Mount for a small air cylinder that moves a pod opener's door. Datum: the cylinder's axis and its shoulder; mm.

The cylinder's threaded nose is 16 across and 17 long; its nut is 8 high. The mount hangs on the side of a web whose face is 22 left of the axis. M4 screws come through the web 4 from the shoulder toward the nose's tip, 12 above and 12 below the axis. A blade slides past overhead, its edge 20 above the axis.

The cylinder pushes with 100 N and pulls with 74 N. The mount also carries an adjustable M6 stop screw, parallel to the axis and 22 below it, which takes the pull at the end of each closing stroke. Two short cables and a tube are tied to its right side.

Surroundings are clean-room air. Build quantity is 400 a year.

The nose sets the thickness: 17 mm less 8 for the nut leaves 9, so the block is 8 mm. That is still enough for M4 threads in its edge, with 2 mm either side.

It is a plain block of 6061-T6, 38 x 48 mm, milled from bar and anodised. Its top is 17 mm above the axis, 3 under the passing blade. It reaches 31 below, round the stop screw's thread. The nose sits in a 16.2 mm hole.

At 100 N the cylinder tries to pry the block off the web: 100 x 22 / 4 = 550 N, shared by two M4 screws whose threads are 11 mm deep. That is well within what they hold.

Because stop and cylinder share one block, the pull at the end of the stroke closes inside it, leaving the web 74 x 22 = 1630 N mm of twist. An M3 thread on the right takes the tie mount.

CAD program (build123d, mm):

```python
"""Retract block."""

from build123d import *

def grid(us, vs):
    return [(u, v) for u in us for v in vs]


def pair(half, middle=0):
    return (middle - half, middle + half)


PITCH = {2: 0.4, 3: 0.5, 4: 0.7, 5: 0.8, 6: 1, 8: 1.25, 10: 1.5}
SHEET = 1.2  # covers
LOAD_HEIGHT, FLOOR_GAP = 900, 37  # SEMI E15.1: the pins' feet over the room's floor; the frame's lower edge over that floor
LOAD_Z = LOAD_HEIGHT - FLOOR_GAP
DOCK_STROKE = 70
POD_FACE, DOOR_MID = 166, 166.5  # SEMI E62: the door's face before the wafers' axis, its middle over the pins' feet
BULKHEAD_T = 15
FACE_Y = -BULKHEAD_T
DOOR_Z = LOAD_Z + DOOR_MID
STAGE_Y = FACE_Y - POD_FACE - DOCK_STROKE
DECK_Z = SHEET - 21
HOOD_PILLAR = 65
BASE_Z = DECK_Z - SHEET - HOOD_PILLAR
BASE_T = 15
BASE_UNDER = BASE_Z - BASE_T
RAIL_15 = dict(w=15, h=15, waist=11, pitch=60, hole=4.5, head=7.5, sink=5.3, top=28, gap=4.3, wide=34, long=61.4, block=39.4, along=26, across=26, m=4, deep=5)
MINI_15 = dict(w=15, h=10, waist=12.6, pitch=40, hole=3.5, head=6, sink=4.5, top=16, gap=4, wide=32, long=42.1, block=26.7, along=20, across=25, m=3, deep=4)
ROUND_16 = dict(bore=16, stroke=50, d=20, cap=12, dead=52, nose=16, nose_l=17, rod=6, neck=22, thread=16, port=5)
LEAD_D = 2.8
SADDLE_T = 10
SADDLE_UNDER = BASE_Z + MINI_15["top"]
SADDLE_Z = SADDLE_UNDER + SADDLE_T
HANGER_Y = -44
LIFT_Z = 628
LIFT = Pos(0, 0, LIFT_Z)
LIFT_PLATE_T = 12
LIFT_BACK = FACE_Y - RAIL_15["top"]
LIFT_FRONT = LIFT_BACK - LIFT_PLATE_T
BLADE_T = 12
WEB_T = 20
WEB_H = 160
WEB_RIGHT = -BLADE_T / 2 - MINI_15["top"]
WEB_LEFT = WEB_RIGHT - WEB_T
RETRACT_Z, RETRACT_SHOULDER_Y, RETRACT_BLOCK_T, RETRACT_BLOCK_X, RETRACT_BLOCK_HOLES = -40, -150, 8, 16, pair(12)
SHUT_STOP_DROP = 22
DOOR_FLOOR = 8
CUP_TUBE_X = 88
TIE_MOUNT_TAP = 6
LOOM_X = -140
SLACK_CLIP_Y = STAGE_Y + HANGER_Y
HANG = (Align.CENTER, Align.CENTER, Align.MAX)
TURNS = {"+X": (0, 90, 0), "-X": (0, -90, 0), "+Y": (-90, 0, 0), "-Y": (90, 0, 0), "+Z": (0, 0, 0), "-Z": (180, 0, 0)}
RIGHT = [1, 0, 0]
BACK = [0, 1, 0]
ABOVE = [0, 0, 1]


def at(way, level, point=(0, 0), turn=0):
    """A place on the face that looks that way and lies at that level; its z points out of the face."""
    xyz = list(point)
    xyz.insert("XYZ".index(way[1]), level)
    return Pos(*xyz) * Rot(*TURNS[way]) * Rot(0, 0, turn)


def on(way, level, points, turn=0):
    return [at(way, level, point, turn) for point in points]


def block(xs, ys, zs, mode=Mode.ADD):
    with Locations((sum(xs) / 2, sum(ys) / 2, sum(zs) / 2)):
        Box(abs(xs[1] - xs[0]), abs(ys[1] - ys[0]), abs(zs[1] - zs[0]), mode=mode)


def drill(places, d, depth):
    with Locations(*places):
        Cylinder(d / 2, depth, align=HANG, mode=Mode.SUBTRACT)


def tap(places, m, depth):
    """Blind tapped holes; the core hole runs three pitches deeper."""
    drill(places, m, depth)
    drill(places, m - PITCH[m], depth + 3 * PITCH[m])


def tap_through(places, m, thickness):
    drill(places, m, thickness)


def seats(name, holder, d, way, level, points, leg):
    """Named places on a face of the holder, for a bundle of that diameter that runs along their y; their x points along leg. Several are numbered."""
    return {f"{name} {k}" if len(points) > 1 else name: (holder, d, Plane(place.position, leg, Plane(place).z_dir).location) for k, place in enumerate(on(way, level, points), 1)}


def held_on(table, holder, frame=Pos()):
    return [frame.inverse() * place for name, _, place in table.values() if holder in (None, name)]


def tie_mount_holes(holder, frame=Pos()):
    tap(held_on(TIE_MOUNTS, holder, frame), 3, TIE_MOUNT_TAP)


BASE_LOW, BASE_TOP = LOAD_Z + BASE_UNDER, LOAD_Z + BASE_Z
TIE_MOUNTS = {
    **seats("wall", "Bulkhead", 10, "-Y", FACE_Y, grid([LOOM_X], (705, 600)), RIGHT),
    **seats("base", "Base plate", 12, "-Z", BASE_LOW, grid([LOOM_X], (-205, -105)), RIGHT),
    **seats("nose", "Base plate", 4, "-Z", BASE_LOW, [(-158, -330)], RIGHT),
    **seats("dock tubes", "Base plate", 8, "-Z", BASE_LOW, [(150, SLACK_CLIP_Y)], RIGHT),
    **seats("dock sensors", "Base plate", 4.5, "+Z", BASE_TOP, [(LOOM_X, -115), (-152, -195)], RIGHT),
    **seats("sill", "Base plate", LEAD_D, "+Z", BASE_TOP, grid((-90, -10), [-27]), BACK),
    **seats("rear plunger", "Saddle", 2, "+Z", LOAD_Z + SADDLE_Z, grid(pair(62), [-211.5]), BACK),
    **seats("front plungers", "Saddle", 3, "+Z", LOAD_Z + SADDLE_Z, [(24, -278)], RIGHT),
    **seats("web top", "Lift web", 12.5, "+Z", LIFT_Z + WEB_H / 2, [(WEB_RIGHT - WEB_T / 2, -80)], BACK),
    **seats("mapper tubes", "Lift web", 6.5, "-X", WEB_LEFT, [(-172, 665)], BACK),
    **seats("mapper reeds", "Lift web", 4.5, "-X", WEB_LEFT, [(-180, 597)], ABOVE),
    **seats("pivot", "Lift web", 4.5, "-X", WEB_LEFT, [(-118, 622)], BACK),
    **seats("lift plate", "Lift plate", 8, "-Y", LIFT_FRONT, [(28, 660)], RIGHT),
    **seats("retract block", "Retract block", 6.5, "+X", RETRACT_BLOCK_X, [(RETRACT_SHOULDER_Y + RETRACT_BLOCK_T / 2, 570)], ABOVE),
    **seats("latch", "Door body", 8, "+Y", FACE_Y + DOOR_FLOOR, [(-105, 945)], ABOVE),
    **seats("cup tube", "Door body", 4, "+Y", FACE_Y + DOOR_FLOOR, [(CUP_TUBE_X, DOOR_Z)], RIGHT),
}

with BuildPart() as holder:
    block((WEB_RIGHT, RETRACT_BLOCK_X), (0, RETRACT_BLOCK_T), (-SHUT_STOP_DROP - 9, 17))
    tap_through([at("-Y", 0, (0, -SHUT_STOP_DROP))], 6, RETRACT_BLOCK_T)
    drill([at("-Y", 0)], ROUND_16["nose"] + 0.2, RETRACT_BLOCK_T)
    tap(on("-X", WEB_RIGHT, grid([RETRACT_BLOCK_T / 2], RETRACT_BLOCK_HOLES)), 4, 11)
    tie_mount_holes("Retract block", LIFT * Pos(0, RETRACT_SHOULDER_Y, RETRACT_Z))

result = holder.part
```
